A rotary table locks its spindle by pinching the rim of a disc between a ring piston and a fixed track. The disc turns with the spindle.

- Spindle end: eight M8 screws on a 53 mm circle. A 72 mm shim in front and a 75 mm clamp ring behind hold the disc; the ring's 37.9 mm pilot passes through it.
- Fixed track and piston nose both grip from about 220 mm outward, and the nose ends at 232 mm. The surrounding cylinder is 236 mm.
- At rest the disc runs 0.3 mm clear of each. On clamping, its rim must move 0.3 mm to the fixed track without loading the spindle's bearings.
- Torque: up to 410 N m, without play.
- Air that leaks past the piston enters behind the disc; its way out is in front.
- Dry. 300 a year.

The rim has to move 0.3 mm while the hub stays put, yet the disc may not twist. A thin flat sheet does both: soft across its plane and stiff within it. I use spring steel 0.8 mm thick, cut flat, so that it springs back to its gap.

The diameter is 232 mm, the same as the piston's nose, and clears the cylinder by 2 mm all round.

Torque is hardest on it where it leaves the hub, at the 72 mm shim: 410,000 / (2π × 36² × 0.8) = 63 MPa in shear, low for spring steel.

The centre hole is 38.4 mm, to pass the pilot. Eight 9 mm holes take the screws; friction under the clamp ring carries the torque, so they can be loose. Four more 9 mm holes on a 120 mm circle let leaked air through to the vent even while the rim is pinched shut.

The part in CadQuery (millimetres):

```python
"""Brake disc."""

import cadquery as cq

CLEAR = {3: 3.4, 4: 4.5, 5: 5.5, 6: 6.6, 8: 9, 10: 11}
DISC_T = 0.8
DISC_D = 232
DISC_PCD = 53
PILOT_D = 38


result = (
    cq.Workplane("XY")
    .circle(DISC_D / 2)
    .circle((PILOT_D + 0.4) / 2)
    .polarArray(DISC_PCD / 2, 0, 360, 8)
    .circle(CLEAR[8] / 2)
    .polarArray(120 / 2, 0, 360, 4)
    .circle(CLEAR[8] / 2)
    .extrude(DISC_T)
)
```
